Datum: centre of the rear face, Z forward, X along jaw travel.
- Cylinder and jaw guide of a two-jaw air gripper; 0.6 MPa; 2,000 a year.
- Piston, 63 mm bore: seal groove Z 14.4 to 18, stroke 11.27 forward. Its front hollow, 30 across, has its floor at Z 19.5.
- Stem 15.94 with lip seal 16 x 22 x 3. Its head, 37.5 across, rests at Z 39.5.
- Cap 64.88 x 5.3 from Z 5, behind a DIN 472 65 x 2.5 ring.
- Jaw feet 23.92 wide, Z 44.04 to 54.96; ribs 12 wide. Opening, each jaw pushes forward with 935 N, while the work presses its finger toward the axis with 644 N at Z 96.
- Flush cover 53.5 x 1.5 from Z 60.5, two M3 screws at (∓16, ±16).
- Wrist: spigot 65 x 2; M5 from the front or M6 from behind, on 66 x 38; 5 mm pins at X ±38.
- Two M5 air ports.
- Two switches: grooves 7 deep, mouth 5.2, inside 6.4 x 4.

The switch grooves are undercut and run the whole length, so an extrusion die forms them. The 6061-T6 blank is turned, milled and hard anodised for the sliding piston and jaws.

A 3 mm wall from Z 36.5 divides air from cam. Its boss reaches back to Z 30.8, holds the lip seal and stops the piston after 11.27 mm. The airways meet the bore at Z 12 and 34, clear of the seal's path. A 64.2 mm relief carries the seal past the rear one on assembly.

Between the bolt-head pockets there are 28 mm. The 24 mm T-slot leaves 2 mm of wall on each side. Its lips take more than the jaws' 935 N, as the load on the finger tilts the jaw. With the jaws closed the cam pushes near X 16, Z 46, and the foot pivots on the floor's inner edge at X 19.5 and bears on the roof near X 36: (644 x 50 - 935 x 3.5) / 16.5 = about 1,750 N a jaw. So the lips' roots are R1, and the roof rises slightly from X 36 to keep a tilted jaw off the rim's edge.

One pin gets a round hole, the other a 6 mm slot that forgives pitch error. Barrel diameter is 86, enough to hold the bolt threads outside the circlip groove.

CAD program (CadQuery, mm):

```python
"""Body."""

import math
import cadquery as cq

EDGE = 0.3  # broken edge
LEAD = 0.5  # lead-in chamfer
SEAL_LEAD_R, SEAL_LEAD_Z = 0.4, 0.7  # 30 degree lead-in that a seal passes
DRILL_POINT = 140
TAP_DRILL = {3: 2.5, 5: 4.2, 6: 5.1, 8: 6.8}
THREAD_MOUTH = 0.1  # countersink beyond a thread's radius
HOOK_PLAY = 0.15  # play where the cam hooks into each jaw; it lengthens the piston's stroke
JAW_STROKE = 8  # each jaw
RAMP = 36  # wedge angle from the axis; greased, it gives the rated grip both ways
SLOPE = math.tan(math.radians(RAMP))
HOOK_LASH = HOOK_PLAY / math.cos(math.radians(RAMP))  # what a jaw loses at each reversal
PISTON_STROKE = (JAW_STROKE + HOOK_LASH) / SLOPE
BODY_D, BODY_L = 86, 62
BEVEL_DEPTH, BEVEL_ANGLE = 3, 25
FRONT_R = BODY_D / 2 - BEVEL_DEPTH / math.tan(math.radians(BEVEL_ANGLE))
RECESS_D, RECESS_DEPTH = 54, 1.5
RECESS_Z = BODY_L - RECESS_DEPTH
GUIDE_Z, GUIDE_W, GUIDE_H, GUIDE_MOUTH = 44, 24, 11, 12.4  # the jaws' T-slot
ROOF_Z, ROOF_FILLET = GUIDE_Z + GUIDE_H, 1  # the roots of its lips are rounded against fatigue
EASE_X, EASE_SLOPE = 36, 1 / 200  # from here the roof rises as a loaded jaw tilts, which keeps the load off the rim's edge
GUIDE_RELIEF = 0.3  # at the rim the middle of its floor is sunk, and holds grease
GUIDE_RELIEF_X = 30  # inward of this the floor is whole, and carries the jaws' inner ends
MOUNT_X, MOUNT_Y = 66, 38  # through holes for M5 bolts from the front
MOUNTS = [(i * MOUNT_X / 2, j * MOUNT_Y / 2) for i, j in ((1, 1), (-1, 1), (-1, -1), (1, -1))]
MOUNT_M, MOUNT_THREAD = 6, 12  # the same holes tapped from behind
POCKET_W, POCKET_DEPTH, POCKET_FILLET = 10, 14, 0.5  # a flat seat for ISO 4762 M5 heads
SENSOR_ANGLES = (-35, 35)  # switch grooves, from the bottom
SENSOR_DEPTH, SENSOR_W, SENSOR_H, SENSOR_MOUTH, SENSOR_FILLET = 7, 6.4, 4, 5.2, 0.4  # for solid-state cylinder switches
PORTS = [(-20, 12), (20, 34)]  # angle from the top, and Z: the rear port opens, the front port closes
PORT_M, SPOT_D, SPOT_DEPTH = 5, 10, 1  # M5 x 0.8 port with a sealing face
PORT_THREAD, PORT_DRILLED, AIRWAY_D = 5, 6.6, 1.5
DOWEL_D, DOWEL_DEPTH, DOWEL_X, DOWEL_SLOT_L = 5, 5, 38, 6  # for ISO 2338 pins; the slot keeps a wall of 1 to the circlip's groove
BORE = 63
SEAT_D, SEAT_Z = 65, 10.5  # centring recess and cap seat
CLIP_Z, CLIP_GROOVE_D, CLIP_GROOVE_W = 2.5, 68, 2.65  # groove to DIN 472; its edge is shorter, and carries only 2 kN
ENTRY_D, ENTRY_Z = 64.2, 12.9  # the piston seal passes the rear airway here without touching
ENTRY_LEAD = 2  # 17 degree cone that then squeezes it into the bore
WALL_Z, CAM_Z = 36.5, 39.5  # the two faces of the dividing wall
BOSS_D, ROD_D = 28, 16
GLAND_Z, GLAND_D, GLAND_W = 32, 22, 3.5  # rod seal groove
CAM_ROOM_D = 38  # a shallow band in it gives the T-slot's floor and roof their inner lead-ins
JAW_H = 22
PISTON_Z, PISTON_L = 11, 13.5
HOLLOW_DEPTH = 5
BOSS_Z = PISTON_Z + PISTON_L - HOLLOW_DEPTH + PISTON_STROKE  # the boss ends the opening stroke
SCREW_OFFSET = 16
SCREWS = [(-SCREW_OFFSET, SCREW_OFFSET), (SCREW_OFFSET, -SCREW_OFFSET)]
SCREW_M = 3
SCREW_THREAD = 7.5
SCREW_DRILLED = 9.5


def point_length(d):
    """Length of a drill's point."""
    return d / 2 / math.tan(math.radians(DRILL_POINT / 2))


def port_plane(angle, z):
    """A port's sealing face; its normal points outward."""
    out = cq.Vector(math.sin(math.radians(angle)), math.cos(math.radians(angle)), 0)
    return cq.Plane(out * (BODY_D / 2 - SPOT_DEPTH) + cq.Vector(0, 0, z), xDir=(0, 0, 1), normal=out)


def turned(points):
    """Solid of revolution about Z from (radius, z) points."""
    return cq.Workplane("XZ").polyline(points).close().revolve(360, (0, 0, 0), (0, 1, 0))


def tapped_hole(m, thread, drilled, mouth=THREAD_MOUTH):
    """What countersink, tap and drill take out below z = 0."""
    r, core = m / 2, TAP_DRILL[m] / 2
    return turned([(0, 0), (0, -drilled - point_length(2 * core)), (core, -drilled), (core, -thread), (r, -thread),
                   (r, -mouth), (r + mouth, 0)])


def sensor_groove(reach):
    """Corners of a switch groove that opens toward -Y, from one side of its mouth, at reach from the axis, to the other."""
    floor = BODY_D / 2 - SENSOR_DEPTH
    side = [(SENSOR_MOUTH / 2, -reach), (SENSOR_MOUTH / 2, -floor - SENSOR_H), (SENSOR_W / 2, -floor - SENSOR_H), (SENSOR_W / 2, -floor)]
    return side + [(-x, y) for x, y in reversed(side)]


outer, seat, bore, boss, rod, room = (d / 2 for d in (BODY_D, SEAT_D, BORE, BOSS_D, ROD_D, CAM_ROOM_D))
past_clip = CLIP_Z + CLIP_GROOVE_W  # the cap's O-ring meets a second lead-in here
mount_hole = tapped_hole(MOUNT_M, MOUNT_THREAD, BODY_L).rotate((0, 0, 0), (1, 0, 0), 180)
screw_hole = tapped_hole(SCREW_M, SCREW_THREAD, SCREW_DRILLED, LEAD)
port_hole = tapped_hole(PORT_M, PORT_THREAD, PORT_DRILLED)

# barrel with its front bevel
body = turned([(0, 0), (outer - LEAD, 0), (outer, LEAD), (outer, BODY_L - BEVEL_DEPTH), (FRONT_R, BODY_L), (0, BODY_L)])

# cap seat, cylinder, boss, stem guide, cam room and plate recess
body = body.cut(turned([
    (0, 0), (seat + SEAL_LEAD_R, 0), (seat, SEAL_LEAD_Z), (seat, past_clip), (seat + SEAL_LEAD_R, past_clip),
    (seat, past_clip + SEAL_LEAD_Z), (seat, SEAT_Z), (ENTRY_D / 2, SEAT_Z), (ENTRY_D / 2, ENTRY_Z),
    (bore, ENTRY_Z + ENTRY_LEAD), (bore, WALL_Z), (boss, WALL_Z), (boss, BOSS_Z + LEAD), (boss - LEAD, BOSS_Z),
    (rod + EDGE, BOSS_Z), (rod, BOSS_Z + EDGE), (rod, CAM_Z - LEAD), (rod + LEAD, CAM_Z), (room, CAM_Z),
    (room, GUIDE_Z - EDGE), (room + LEAD, GUIDE_Z), (room + LEAD, ROOF_Z), (room, ROOF_Z + EDGE),
    (room, RECESS_Z - LEAD), (room + LEAD, RECESS_Z), (RECESS_D / 2, RECESS_Z), (RECESS_D / 2, BODY_L), (0, BODY_L),
]))
body = body.cut(cq.Workplane(origin=(0, 0, CLIP_Z)).circle(CLIP_GROOVE_D / 2).extrude(CLIP_GROOVE_W))
body = body.cut(cq.Workplane(origin=(0, 0, GLAND_Z)).circle(GLAND_D / 2).extrude(GLAND_W))

# switch grooves
groove = (
    cq.Workplane()
    .polyline(sensor_groove(outer)).close()
    .extrude(BODY_L)
    .edges("|Z and (<X or >X)").fillet(SENSOR_FILLET)
)
for angle in SENSOR_ANGLES:
    body = body.cut(groove.rotate((0, 0, 0), (0, 0, 1), angle))

# one T-slot for both jaws
guide = (  # its roof, eased toward both ends
    cq.Workplane(origin=(0, 0, ROOF_Z - GUIDE_H / 4))
    .box(2 * EASE_X, GUIDE_W, GUIDE_H / 2)
    .edges("|X and >Z").fillet(ROOF_FILLET)
)
for end, side in (("<X", -1), (">X", 1)):
    face = guide.faces(end).val()
    guide = guide.union(cq.Workplane(obj=cq.Solid.extrudeLinear(face, cq.Vector(side, 0, EASE_SLOPE) * outer)))
floor = cq.Workplane(origin=(0, 0, GUIDE_Z))
guide = (  # floor and mouth; the lips clear the ribs' roots
    guide
    .union(floor.box(2 * BODY_D, GUIDE_W, GUIDE_H - 2 * ROOF_FILLET, centered=(True, True, False), combine=False))
    .union(floor.box(2 * BODY_D, GUIDE_MOUTH, JAW_H, centered=(True, True, False), combine=False))
    .union(
        cq.Workplane("YZ", origin=(-BODY_D, 0, 0))
        .pushPoints([(-GUIDE_MOUTH / 2, ROOF_Z - LEAD), (GUIDE_MOUTH / 2, ROOF_Z - LEAD)])
        .polygon(4, 4 * LEAD)
        .extrude(2 * BODY_D)
    )
)
body = body.cut(guide)

# grease pockets
body = body.cut(
    cq.Workplane(origin=(0, 0, GUIDE_Z))
    .pushPoints([(outer, 0), (-outer, 0)])
    .slot2D(2 * (outer - GUIDE_RELIEF_X), GUIDE_MOUTH)
    .extrude(-GUIDE_RELIEF)
)

# bolt pocket, open to the rim
pocket = (
    cq.Workplane()
    .center(POCKET_W / 2, 0)
    .slot2D(2 * POCKET_W, POCKET_W)
    .extrude(POCKET_DEPTH)
    .edges("<Z").fillet(POCKET_FILLET)
)
for x, y in MOUNTS:
    turn = math.degrees(math.atan2(y, x))
    body = body.cut(pocket.rotate((0, 0, 0), (0, 0, 1), turn).translate((x, y, BODY_L - POCKET_DEPTH)))
    body = body.cut(mount_hole.translate((x, y, 0)))
for x, y in SCREWS:
    body = body.cut(screw_hole.translate((x, y, RECESS_Z)))

# dowel hole and slot
body = body.cut(cq.Workplane().center(DOWEL_X, 0).circle(DOWEL_D / 2).extrude(DOWEL_DEPTH))
body = body.cut(cq.Workplane().center(-DOWEL_X, 0).slot2D(DOWEL_SLOT_L, DOWEL_D).extrude(DOWEL_DEPTH))
body = (
    body.faces("<Z").edges()
    .filter(lambda e: abs(abs(e.Center().x) - DOWEL_X) < DOWEL_D and abs(e.Center().y) < DOWEL_D)
    .chamfer(EDGE)
)

# ports with their sealing faces and airways
port = (
    port_hole
    .union(cq.Workplane().circle(SPOT_D / 2).extrude(2 * SPOT_DEPTH))
    .union(cq.Workplane().circle(AIRWAY_D / 2).extrude(-(outer - bore)))
)
for angle, z in PORTS:
    body = body.cut(cq.Workplane(obj=port.val().moved(port_plane(angle, z).location)))

result = body
```
